Eight of these strips run each way across a square tray and cross to form 81 cells that keep vials upright. 3.2 million are needed a year, at the lowest cost. Lengths are from the strip's middle, heights from the tray floor.

- Crossing strips stand at ±7.1, ±21.3, ±35.5 and ±49.7 mm, at right angles, with all edges level.
- The tray is 127.5 mm wide inside, with a 1 mm radius where floor meets wall. From 34.9 mm up, a paper lining narrows it to 127.3 mm. The strips drop in from above.
- Vial bodies are 12.4 mm across and need at least 0.5 mm of play. Caps start 40 mm up, and the grid must stay at least 5 mm below them, clear of gloved fingers.
- The floor carries the vials. The assembled grid, about 0.45 N, must hold together when lifted by any one strip.
- Machines push the strips together.
- Damp, -196 to 40 °C.

At 14.2 mm pitch, 1.0 mm card leaves cells 13.2 mm clear, so a vial has 0.8 mm of play. The strip is 126.8 mm long and passes the lining with 0.25 mm at each end. Its 33 mm height keeps it below the lining and 7 mm under the caps.

Eight slots run to half the height, 16.5 mm. Turned over, the same strip serves the other direction, so one steel-rule die cuts them all.

Each slot narrows from 1.3 mm near the mouth to 0.9 mm at the root. The last 4 mm pinch the crossing strip by up to 0.1 mm and hold the grid without glue. Lifted by one strip, eight crossings share 0.45 N, about 0.06 N each. The pinch itself is to be tested.

The mouths flare to 4.3 mm to guide the strips together. The corners are cut off by 1.5 mm, because square ones would ride up on the tray's 1 mm radius.

CAD program (OpenSCAD, mm):

```openscad
// Divider strip. Slotted to half its height, so that the same strip serves both ways.
// Drawn flat, with x along the strip and y up it; the origin is at its middle, 16.5 mm above the tray floor.

$fn = 96;

BOARD = 1;
CELLS = 9;
CELL_PITCH = 14.2;  // cryovial hole, 13.2 clear
STRIP_LENGTH = CELLS * CELL_PITCH - BOARD;
STRIP_HEIGHT = 33;
SLOT = BOARD + 0.3;  // at the mouth
NIP = BOARD - 0.1;  // at the root: the last 4 mm of each slot pinch the crossing strip
FLARE = 1.5;  // lead-in at a slot's mouth and at a strip's corners
STRIP_PLACES = [for (i = [0 : CELLS - 2]) (i - (CELLS - 2) / 2) * CELL_PITCH];

half = STRIP_HEIGHT / 2;

module blank() {
    hull() {
        square([STRIP_LENGTH - 2 * FLARE, STRIP_HEIGHT], center = true);
        square([STRIP_LENGTH, STRIP_HEIGHT - 2 * FLARE], center = true);
    }
}

// Origin at the middle of the mouth
module slot() {
    polygon([[-NIP / 2, -half], [NIP / 2, -half], [SLOT / 2, 0], [-SLOT / 2, 0]]);
    circle(r = SLOT / 2 + FLARE, $fn = 4);
}

module strip() {
    linear_extrude(height = BOARD, center = true)
        difference() {
            blank();
            for (x = STRIP_PLACES)
                translate([x, half])
                    slot();
        }
}

strip();
```
